- Job: the ledge inside a drone's top hatch, on which the hatch seals and to which it fastens.
- Datum: middle of the skin's opening, which is 131 mm wide, 302 mm long, with 24 mm corners. The skin is ASA, doubly curved, supplied as a surface.
- A 2 mm spacer lies between skin and ledge. The seat is 3.57 mm below the skin's outer face.
- Hatch: 1.4 mm thick. Seal: foam tape 3.5 wide, 3 mm thick.
- Four fastener receptacles with 6.2 mm spigots, at x ±51.5, y ±139 mm on the skin's outer face. Their axes are square to the skin, so at the seat they stand 1 to 2 mm nearer the middle.
- Two battery packs, together 120.2 mm wide and 195 mm long, must pass straight down.
- Load: suction on the hatch at 110 km/h, about 25 N in all.
- −10 to 45 °C, sun on the skin outside. One per aircraft, 200 a year.

The ledge has to follow a doubly curved skin at constant depth, or the foam will be squeezed unevenly. I form it from ASA sheet to the skin's own shape. Being the same plastic, it bonds well and expands with the skin. Four fasteners share the 25 N of suction and the push of the squeezed foam, which is greater: 810 mm of tape, 3.5 mm wide, at about 0.035 MPa gives 100 N. So each receptacle pulls on the ledge with 31 N, 12 mm from the end of the skin's opening. Spread over 33 mm of a 0.9 mm sheet, that would give 31 × 12 × 6 / (33 × 0.9²) = 84 MPa, and ASA yields at about 45. The corner takes a part of it, but such a ledge is too weak for a lasting load. So the sheet is 2.5 mm thick, which brings the stress down to 11 MPa. I ask the fasteners' designer for spigots on the receptacles and studs in the hatch that are 1.6 mm longer than a 0.9 mm ledge needs. Once down, the packs slide forward under the ledge's front corners and clear them by about 0.4 mm, so I also ask for packs no higher than their 78 mm.

The packs settle the width. The inner opening is 122 mm wide, which leaves 0.9 mm beside them and a side ledge of 4.5 mm, just enough for the tape. Lengthwise there is room, so the ends are 17 mm deep and hold the receptacles in 6.4 mm holes.

Outside, the rim reaches 7 mm beyond the skin's opening for the bond, 145 × 316 mm in all, with plain square corners. With the hatch closed the foam has 3.57 − 1.4 = 2.17 mm, a squeeze of 28%.

CAD program (CadQuery, mm):

```python
"""Battery hatch rim. The ledge that is bonded under a hatch's opening

The origin is at the pod's nose, on the parting of its shells: x across, y aft, z up. The middle of the opening is at x 0, y 341.
"""

import math
import cadquery as cq

GLUE = 0.1
SEAM = 0.085  # half the bond line between two half shells
DRAFT = 0.03  # slope of a shell's sides at the parting
POD_CAGE = (
    (3, 14, 14, 14, 2, 2), (6, 21, 20, 20, 2, 2), (17, 35, 31, 30, 2, 2), (52, 56, 48, 46, 2.1, 2.1),
    (125, 77, 73, 69, 2.2, 2.3), (220, 88, 91, 85, 2.3, 2.6), (320, 89, 101, 92, 2.6, 2.9), (430, 90, 104, 95, 3.2, 3),
    (540, 90, 99, 98, 3.5, 3), (640, 90, 87, 100, 3.4, 3), (725, 88, 72, 93, 3.1, 2.8), (790, 70, 58, 68, 2.7, 2.5),
    (860, 49, 44, 46, 2.3, 2.2), (920, 30, 29, 29, 2, 2))

front, rear, width, radius = 190, 492, 131, 24
end = 17  # width of the ledge at each end
depth = 3.57  # depth of the gasket's seat
HATCH_STUD_IN = (14, 5)
RECEPTACLE_D = 6.2
LEDGE = 4.5
RIM_LAP = 7
RIM_WALL = 2.5  # the receptacles would bend a 0.9 mm sheet past its yield


def cage_row(cage, t):
    """The section at t (0 to 1) of the cubic B-spline that a cage of control sections spans."""
    spans = len(cage) - 3
    knots = [0] * 3 + [k / spans for k in range(spans + 1)] + [1] * 3
    first = min(int(t * spans), spans - 1)
    rows = [list(row) for row in cage[first:first + 4]]
    for level in (1, 2, 3):
        for j in range(3, level - 1, -1):
            share = (t - knots[first + j]) / (knots[first + j + 4 - level] - knots[first + j])
            rows[j] = [a + (b - a) * share for a, b in zip(rows[j - 1], rows[j])]
    return rows[3]


def solve(rising, value):
    """Where between 0 and 1 a rising function has this value."""
    low, high = 0, 1
    for _ in range(36):
        t = (low + high) / 2
        low, high = (t, high) if rising(t) < value else (low, t)
    return t


def hull_ring(t, inset):
    """Points round the upper half of a section, inset square to the surface."""
    def ring(at):
        y, half, high, _, n, _ = cage_row(POD_CAGE, at)
        for k in range(17):
            c, s = math.cos(k * math.pi / 16), abs(math.sin(k * math.pi / 16))
            r = (abs(c) ** n + s ** n) ** (-1 / n)
            point = cq.Vector((half - DRAFT * high * r * s) * r * c, y, high * r * s)
            normal = cq.Vector(math.copysign(abs(c) ** (n - 1), c) / half, 0, s ** (n - 1) / high).normalized()
            yield point, normal

    points = []
    for (a, normal), (b, _) in zip(ring(t), ring(t + 1e-5)):
        slope = (b - a).dot(normal) / (b.y - a.y)
        points.append(a - normal * (inset * math.hypot(1, slope)) + cq.Vector(0, 0, SEAM))
    return points


def arch(points):
    """The curve through half a section, which leaves and meets the parting with its draft."""
    step = (points[1] - points[0]).Length
    lean = -math.copysign(DRAFT, points[0].x)
    tangents = [cq.Vector(lean, 0, way) * step for way in (1, -1)]
    return cq.Edge.makeSpline(points, tangents=tangents, parameters=list(range(len(points))), scale=False)


def pod_skin(depth, thick):
    """It starts behind the blunt nose, where so deep a layer would turn inside out."""
    count = 3 * (len(POD_CAGE) - 3)
    sections = []
    for k in range(6, count + 1):
        outer, inner = (hull_ring(k / count, inset) for inset in (depth, depth + thick))
        sections.append(cq.Wire.assembleEdges([
            arch(outer),
            cq.Edge.makeLine(outer[-1], inner[-1]),
            arch(inner[::-1]),
            cq.Edge.makeLine(inner[0], outer[0]),
        ]))
    return cq.Solid.makeLoft(sections)


def pod_point(x, y):
    edge = arch(hull_ring(solve(lambda t: cage_row(POD_CAGE, t)[0], y), 0))
    return edge.positionAt(solve(lambda t: -edge.positionAt(t).x, -x))


def on_pod(x, y):
    """A place on the pod's back, with z pointing out."""
    at, across, along = (pod_point(x + dx, y + dy) for dx, dy in ((0, 0), (0.05, 0), (0, 0.05)))
    return cq.Plane(at, across - at, (across - at).cross(along - at))


RECEPTACLE_HOLE = RECEPTACLE_D + 2 * GLUE

middle = (0, (front + rear) / 2)
length = rear - front

window = (
    cq.Workplane("XY")
    .center(*middle)
    .rect(width - 2 * LEDGE, length - 2 * end)
    .extrude(125)
    .edges("|Z")
    .fillet(radius - LEDGE)
)
result = (
    cq.Workplane("XY")
    .center(*middle)
    .rect(width + 2 * RIM_LAP, length + 2 * RIM_LAP)
    .extrude(120)
    .cut(window)
    .intersect(cq.Workplane(obj=pod_skin(depth, RIM_WALL)))
)

# A stud in each corner
stud_x = width / 2 - HATCH_STUD_IN[0]
stud_y = length / 2 - (end - HATCH_STUD_IN[1])
for i in (1, -1):
    for j in (1, -1):
        place = on_pod(i * stud_x, middle[1] + j * stud_y)
        drill = cq.Workplane(place).workplane(offset=2).circle(RECEPTACLE_HOLE / 2).extrude(-10)
        result = result.cut(drill)
```
